Under a plywood plate, 50 mm deep and 21 mm above the floor, a 16 mm ball bearing sits flush and must be kept from being pushed out downward by 250 N. Its inner ring and an M5 lock nut, 9.2 mm across, turn on the axis; 2.9 mm screws are available at y ±13.5, and the same piece should close two 4 mm rod holes at x ±5.5, y ±19.5. While this percussion robot's drive is built or serviced it stands on this piece, of which ten are needed a year. Side plates limit it to x ±17, and M8 leg bolts with their nuts reach in from both sides at y 0, 8.5 mm above the floor.

A flat strap would hold the bearing, but the drive must also stand on it, so the strap's ends are bent down into two flanges. They are at the front and rear, because the leg bolts come in from the sides. They end 0.3 mm above the floor, so that they never lift the finished robot off its own soles.

The sheet is 2 mm stainless, cut by laser and bent twice. Taken as a beam between the screws, 250 × 27 / 4 = 1,690 N mm on the 17.5 mm of metal beside the hole gives about 145 MPa, under the steel's yield.

The 12.5 mm hole clears the lock nut and still catches the bearing's outer ring. A width of 30 mm covers both rod holes and leaves 2 mm to each side plate.

The part in CadQuery (millimetres):

```python
"""Bearing retainer, drawn upside down: z = 0 is the plywood plate's underside, and +z points to the floor. A channel with its back on z = 0; it bears on the bearing's outer ring and closes the guide rods' holes."""

import cadquery as cq

THICK_PLY = 15
TAPPING_HOLE = 3.2
FOOT_TOP, FOOT_Y, FOOT_BORE = 36, 25, 12.5
FOOT_Z = FOOT_TOP - THICK_PLY
RETAINER_T, RETAINER_W, RETAINER_BEND, RETAINER_CORNER = 2, 30, 2, 2
RETAINER_H = FOOT_Z - 0.3  # its flanges end just above the soles; the drive stands on them while it is built or lies open
RETAINER_SCREWS = [(0, s * 13.5) for s in (-1, 1)]

inside = (
    cq.Workplane("XY", origin=(0, 0, RETAINER_T))
    .box(2 * RETAINER_W, 2 * (FOOT_Y - RETAINER_T), RETAINER_H, centered=(True, True, False))
    .edges("|X and <Z")
    .fillet(RETAINER_BEND)
)

retainer = (
    cq.Workplane("XY")
    .box(RETAINER_W, 2 * FOOT_Y, RETAINER_H, centered=(True, True, False))
    .edges("|X and <Z")
    .fillet(RETAINER_BEND + RETAINER_T)
    .cut(inside)
    .edges("|Y and >Z")
    .fillet(RETAINER_CORNER)
    .faces("<Z")
    .workplane(origin=(0, 0, 0))
    .hole(FOOT_BORE)
    .pushPoints(RETAINER_SCREWS)
    .hole(TAPPING_HOLE)
)

result = retainer
```
